This is the wiping layer of a window cleaning robot, sewn to a 3 mm foam backing that the user pulls off and washes. The plate above it lies 5 mm from the glass and measures 232 x 228 mm, with corners cut off where x + y = 206 mm from the centre and an opening of 206.8 x 146.8 mm for the belts and the suction; rubber blades, less than 1 mm thick at the cloth's height, stand across both ends at y ±110.5 mm. The cloth is pressed on with up to 23 N and has to keep most of the room's air out; the first fitting takes 100,000 a year.

The cloth both wipes and seals, so it is one unbroken frame of microfibre. A single stroke of a steel-rule die cuts it, and the same die can cut the backing.

It measures 230 x 216 mm. In length it ends 2 mm short of the blades, so that it can't creep under them and lift them. In width it stays 1 mm inside the plate. The opening is 0.4 mm larger a side than the plate's, which keeps loose fibres from the belts.

The fabric is 2.6 mm thick. With the foam that makes 5.6 mm in a space of 5, so the pile is pressed in by 0.6 mm and follows the glass. The 23 N spread over 185 cm² are about 1.2 kPa: enough to wipe, with little drag.

The part in FreeCAD (millimetres):

```python
"""Pad cloth."""

import FreeCAD as App
import Part
from FreeCAD import Vector

TUB_X, TUB_Y, TUB_R = 103, 73, 12
CLOTH_T = 2.6
PAD_X, PAD_Y, PLATE_CORNER = 115, 108, 206


def rectangle(x0, y0, x1, y1):
    return [(x0, y0), (x1, y0), (x1, y1), (x0, y1)]


def centred(x, y, width, length):
    return rectangle(x - width / 2, y - length / 2, x + width / 2, y + length / 2)


def octagon(x, y, corner):
    """A rectangle of half sizes x and y whose corners are cut off at x + y = corner."""
    half = [(x, y1) for y1 in (x - corner, corner - x)] + [(x1, y) for x1 in (corner - y, y - corner)]
    return half + [(-x1, -y1) for x1, y1 in half]


def slab(corners, z0, z1, radius):
    """An outline extruded from z0 to z1, without draft, its upright edges rounded by radius."""
    points = [Vector(x, y, z0) for x, y in corners]
    solid = Part.Face(Part.makePolygon(points + points[:1])).extrude(Vector(0, 0, z1 - z0))
    upright = [e for e in solid.Edges if e.BoundBox.ZLength > (z1 - z0) / 2]
    return solid.makeFillet(radius, upright)


PAD_OUTLINE, PAD_OPENING = octagon(PAD_X, PAD_Y, PLATE_CORNER - 1), centred(0, 0, 2 * TUB_X + 1.6, 2 * TUB_Y + 1.6)
thickness = CLOTH_T

layer = slab(PAD_OUTLINE, 0, thickness, 6)
layer = layer.cut(slab(PAD_OPENING, 0, thickness, TUB_R + 0.8))

result = layer
Part.show(result)
```
